A toy mouse's belly needs a battery door, 200,000 a year. Datum: middle of the mouth's rear edge at the outer face; x along the cells, z inward, mm.

- Mouth 49.0 x 32.4; the belly's skin is 1.3 thick.
- At the far end two openings, 4.6 wide at y ±13.8, run on to x 50.5 and z 2.75. Beyond them the skin's inner face is free.
- At the rear a round pocket, 7.8 across at (-5.2, 5.4), ends at z 3.3 on a boss with a screw hole. A channel 5.4 wide and 2.1 deep joins it to the mouth.
- Three AAA cells lie along x at y 0 and ±10.8, their axes at z 6.7.
- Screw: 2.3 thread, 1.7 waist under a head 4.4 across and 1.9 high.
- It opens only with a tool, and the screw stays in the door.
- The outside is flush. In an 850 mm fall 35 g of cells hit it.

A child mustn't reach the cells, so a snap latch is out: two tabs hold one end and a screw the other. The door is moulded in ABS, 1.3 mm thick like the skin round it, with 0.3 mm of gap at the mouth's edges.

The tabs are 4.2 mm wide and 1.1 mm thick. They pass through the openings and hook 1.6 mm over the skin. The door goes in tilted, tabs first, and swings shut.

At the other end a round lug fills the pocket and rests on the boss. Its well is 2.1 mm deep, so the screw's head lies below the surface. The hole is 2 mm: the 2.3 mm thread is screwed through once and can't fall back over its waist.

A rib 4.8 mm wide runs from the lug 20 mm into the door and stiffens it where the screw pulls. It lies at y 5.4, in the valley between two cells, and so takes no height from them.

CAD program (build123d, mm):

```python
"""Cell door."""

import math
from build123d import *

DRAFT = 0.6
WALL = 1.2
BOSS_D = 4.8
HEAD_WELL_D = 4.9
POST_D = 7.2
CAPTIVE_D = 2
TUB_WALL = 1.3
AAA_L = 44.3
AAA_PITCH = 10.8
CONTACT_T = 0.3
SPRING_L = 4.1
BAY_L = AAA_L + SPRING_L + 2 * CONTACT_T
BAY_W = 3 * AAA_PITCH
DOOR_GAP = 0.3
DOOR_LUG = 5.2
DOOR_CUP_H = 3.3
DOOR_TAB_W = 4.2
DOOR_TAB_L = 1.6
DOOR_TAB_T = 1.1
DOOR_LUG_Y, DOOR_RIB, DOOR_RIB_L = AAA_PITCH / 2, 0.7, 20
SIDES = (1, -1)
CUT = Mode.SUBTRACT


def slope(degrees):
    return math.tan(math.radians(degrees))


def outline(corners, plane=Plane.XY):
    """A face through corners (x, y) or (x, y, radius)."""
    with BuildSketch() as sketch:
        Polygon(*[c[:2] for c in corners], align=None)
        for x, y, radius in (c for c in corners if len(c) > 2):
            fillet(sketch.vertices().sort_by_distance((x, y, 0))[0], radius)
    face = sketch.face()
    return plane * (face if face.normal_at().Z > 0 else -face)


def slab(face, z0, z1):
    """A face of the XY plane drawn from height z0 to z1."""
    with BuildPart() as solid:
        extrude(Pos(0, 0, z0) * face, z1 - z0, dir=(0, 0, 1))
    return solid.solid()


def post(at, d, root, tip, draft=DRAFT):
    """A drafted boss or core pin that has this diameter at its tip."""
    plane = Plane((at[0], at[1], root), x_dir=(1, 0, 0), z_dir=(0, 0, tip - root))
    if not draft:
        return Solid.make_cylinder(d / 2, abs(tip - root), plane)
    return Solid.make_cone(d / 2 + abs(tip - root) * slope(draft), d / 2, abs(tip - root), plane)


def prism(corners, ys):
    """An outline in x and z, drawn across from one y to the other."""
    with BuildPart() as solid:
        extrude(outline(corners, Plane.XZ.offset(-max(ys))), max(ys) - min(ys))
    return solid.solid()


def about(middle, size):
    return middle - size / 2, middle + size / 2


def door_tabs(width):
    return [side * (width / 2 - DOOR_GAP - DOOR_TAB_W / 2) for side in SIDES]


length = BAY_L
width = BAY_W
skin = TUB_WALL
lug_y = DOOR_LUG_Y

half, lug = width / 2 - DOOR_GAP, (-DOOR_LUG, lug_y)
tongue, tip, low = length + WALL - 0.2, length + WALL + 0.3 + DOOR_TAB_L, skin + 0.1
with BuildPart() as lid:
    add(slab(outline([(DOOR_GAP, -half, 0.5), (length - DOOR_GAP, -half), (length - DOOR_GAP, half), (DOOR_GAP, half, 0.5)]), 0, skin))
    add(post(lug, POST_D - 0.1, 0, DOOR_CUP_H))
    add(prism([(-DOOR_LUG, 0), (DOOR_RIB_L, 0), (DOOR_RIB_L, skin), (3, skin + DOOR_RIB), (-DOOR_LUG, skin + DOOR_RIB)], about(lug_y, BOSS_D)))
    add([prism([(length - 1, 0), (tongue, 0), (tongue + 0.2, low), (tip, low), (tip, low + DOOR_TAB_T, 0.3),
                (length + 0.15, low + DOOR_TAB_T), (length + 0.1, skin), (length - 1, skin)], about(y, DOOR_TAB_W)) for y in door_tabs(width)])
    add([post(lug, HEAD_WELL_D - 0.1, 0, DOOR_CUP_H - WALL), post(lug, CAPTIVE_D, 0, DOOR_CUP_H, 0)], mode=CUT)

result = lid.part
```
